The computer and switchgear of a driverless carrier sit together behind its motors. They should come out as one unit, lifted by hand. Design their carrier, with the middle of its four supports as datum.

- Supports: level steel lugs with M5 threads, 374 mm across and 160 mm along.
- Side walls: 200 mm to each side.
- Computer: 1.1 kg and 25 W, M4 screws on 184 x 70 mm, centred 75 mm right and 52 mm back.
- Switchgear rail: 1.8 kg with its modules, two M4 screws 363 mm apart, 53 mm ahead.
- Circuit board: M3 screws on 100 x 60 mm, centred 110 mm left and 54 mm back, held clear of the surface.
- Access: everything is screwed on from above; nobody can hold a nut below.
- Setting: dry, with vibration from the floor.
- Quantity: 200 a year.

Weight and access decide this one. In 3 mm aluminium 5052 the tray weighs about 0.75 kg; steel of that thickness would be 2.2 kg. Aluminium also spreads the computer's 25 W.

It is cut by laser and folded twice. The top is 392 x 208 mm, which leaves 4 mm to each side wall. Lips along the front and rear edges turn down, 20 mm deep overall, and run the full width between the supports. They make the sheet more than twenty times as stiff over that span, and leave the top flat and open for the units.

Six 5.4 mm holes take pressed-in M4 nuts, for the computer and the rail. Four 4.2 mm holes take pressed-in M3 standoffs, which lift the circuit board. Every screw then goes in from above.

Four 5.5 mm holes match the lugs. With those screws out, the tray lifts with all that it carries.

The part in CadQuery (millimetres):

```python
"""Tray. It lies on four lugs, and lifts out with all that it carries.

The origin is the middle of the four supports, on top of the lugs; x runs to the left, y to the rear.
The y places listed below count from the motors' axis, which lies TRAY_Y ahead of that origin.
"""

import cadquery as cq

ALU = 3  # thickness of the sheet
TRAY_W = 392
TRAY_L = 208
TRAY_Y = 146
TRAY_LIP = 20
TRAY_SCREWS = (374, 160)
COMPUTER_AT = (-75, 198)
COMPUTER_HOLES = (184, 70)
RAIL_Y = 93
RAIL_SCREWS = 363
CONTROL_BOARD_AT = (110, 200)
CONTROL_BOARD_HOLES = (100, 60)
CLINCH_HOLE, STANDOFF_HOLE = 5.4, 4.2  # for clinch nuts M4 and standoffs M3
CLEAR = {3: 3.4, 4: 4.5, 5: 5.5, 6: 6.6, 8: 9, 10: 11}  # clearance holes
SIDES = (1, -1)


def grid(across, along, x=0, y=0):
    """The four corners of a pattern of holes."""
    return [(x + i * across / 2, y + j * along / 2) for j in (-1, 1) for i in SIDES]


TRAY_FIXINGS = grid(*TRAY_SCREWS, y=TRAY_Y)
TRAY_NUTS = [*grid(*COMPUTER_HOLES, *COMPUTER_AT), *((s * RAIL_SCREWS / 2, RAIL_Y) for s in SIDES)]
TRAY_STANDOFFS = grid(*CONTROL_BOARD_HOLES, *CONTROL_BOARD_AT)

# square bends, with an inner radius of one thickness
inside = (
    cq.Workplane("XY", origin=(0, 0, ALU - TRAY_LIP))
    .box(TRAY_W, TRAY_L - 2 * ALU, TRAY_LIP - ALU, centered=(True, True, False))
    .edges("|X and >Z")
    .fillet(ALU)
)
tray = (
    cq.Workplane("XY", origin=(0, 0, ALU - TRAY_LIP))
    .box(TRAY_W, TRAY_L, TRAY_LIP, centered=(True, True, False))
    .edges("|X and >Z")
    .fillet(2 * ALU)
    .cut(inside)
)
for diameter, places in ((CLINCH_HOLE, TRAY_NUTS), (STANDOFF_HOLE, TRAY_STANDOFFS), (CLEAR[5], TRAY_FIXINGS)):
    tray = tray.faces(">Z").workplane(origin=(0, -TRAY_Y, 0)).pushPoints(places).hole(diameter)

result = tray
```
